Job: carry four electrical pins through the end of a vacuum tube, insulated and leak-tight. Heights run from the air-side face, positive toward vacuum.

- Tube: Kovar, 13.5 bore, with a ledge of 12.5 bore at height 0 to rest on. A weld seam at 18 needs at least 5 mm of free tube in front of it.
- Pins: four, 1.6 mm, on a 5.5 circle at 90° spacing. Two are copper and run hot, and none may press on this part.
- Each pin is closed by a Kovar tube, 2.38 outside, whose end rests at height 6.8.
- A cable plug stops at −0.8, so the air face must stay flat.
- 500 V DC between any pins and to the tube. Surface path between the Kovar tubes at least 4 mm, between pin holes on the air face at least 2.
- One bar from the air side, about 15 N. Bakes to 450 °C.
- 300 a year.

It has to insulate 500 V and survive bakes at 450 °C, so this is a ceramic part, and alumina can be metallised and brazed to Kovar.

The disc is 13.4 across, leaving 0.05 a side for coating and filler, and 8 long. The pins pass through 1.8 holes with 0.1 clearance a side, so hot copper can grow without pressing on the wall. On the vacuum face each hole opens into a seat 2.5 across and 1.2 deep, which puts its floor at 6.8 for the Kovar tube.

Neighbouring seats are only 1.2 apart at their chamfers. Two crossed ribs, 2 high and 0.8 wide, lengthen the surface path to 5.2 over the top and about 4.7 round their ends. They stand clear of the tube, so 10 mm of it stays free between the disc's rim and the seam. The air face is flat, with 2.1 between holes.

The blank is pressed and fired, then the rim, air face and seats are diamond ground to size. Ribs and seats all open toward one face, so the press needs no side action, and the rims are chamfered against chipping.

The part in FreeCAD (millimetres):

```python
"""Insulator. With grinding stock on its rim, air face and seats, it is the fired blank."""

import math

import FreeCAD as App
import Part
from FreeCAD import Vector

EDGE = 0.2
SLEEVE_BORE = 13.5
CERAMIC_GAP = 0.1  # on diameter, for metallising, nickel and filler
INSULATOR_D, INSULATOR_L = SLEEVE_BORE - CERAMIC_GAP, 8
INSULATOR_HOLE = 1.8  # clear of the hot copper
BARRIER_L, BARRIER_W, BARRIER_H = 10, 0.8, 2  # crossed ribs, for 5 of creepage between caps
CAP_SEAT_D, CAP_SEAT, CAP_SEAT_SINK = 2.5, 1.2, 2.7
PIN_CIRCLE = 5.5
PIN_ANGLE = {"A": 90, "B": 180, "C": 270, "D": 0}
UP, DOWN = Vector(0, 0, 1), Vector(0, 0, -1)
stock = 0

insulator = Part.makeCylinder(INSULATOR_D / 2 + stock, INSULATOR_L + stock, Vector(0, 0, -stock))
rims = [e for e in insulator.Edges if isinstance(e.Curve, Part.Circle)]
insulator = insulator.makeChamfer(EDGE + stock, rims)

seat_r, sink_r = CAP_SEAT_D / 2 - stock, CAP_SEAT_SINK / 2
cuts = []
for angle in PIN_ANGLE.values():
    a = math.radians(angle)
    top = Vector(PIN_CIRCLE / 2 * math.cos(a), PIN_CIRCLE / 2 * math.sin(a), INSULATOR_L)
    cuts.append(Part.makeCylinder(seat_r, CAP_SEAT, top, DOWN))
    cuts.append(Part.makeCone(sink_r, seat_r, sink_r - seat_r, top, DOWN))  # 90 degrees
    cuts.append(Part.makeCylinder(INSULATOR_HOLE / 2, INSULATOR_L + stock, top, DOWN))
insulator = insulator.cut(cuts[0].multiFuse(cuts[1:]))

x, y, z = (BARRIER_L - BARRIER_W) / 2, BARRIER_W / 2, INSULATOR_L
slot = Part.Wire([
    Part.LineSegment(Vector(-x, -y, z), Vector(x, -y, z)).toShape(),
    Part.Arc(Vector(x, -y, z), Vector(x + y, 0, z), Vector(x, y, z)).toShape(),
    Part.LineSegment(Vector(x, y, z), Vector(-x, y, z)).toShape(),
    Part.Arc(Vector(-x, y, z), Vector(-x - y, 0, z), Vector(-x, -y, z)).toShape(),
])
rib = Part.Face(slot).extrude(Vector(0, 0, BARRIER_H))
ribs = [rib.rotated(Vector(0, 0, 0), UP, angle) for angle in (45, -45)]
insulator = insulator.multiFuse(ribs).removeSplitter()

result = insulator
Part.show(result)
```
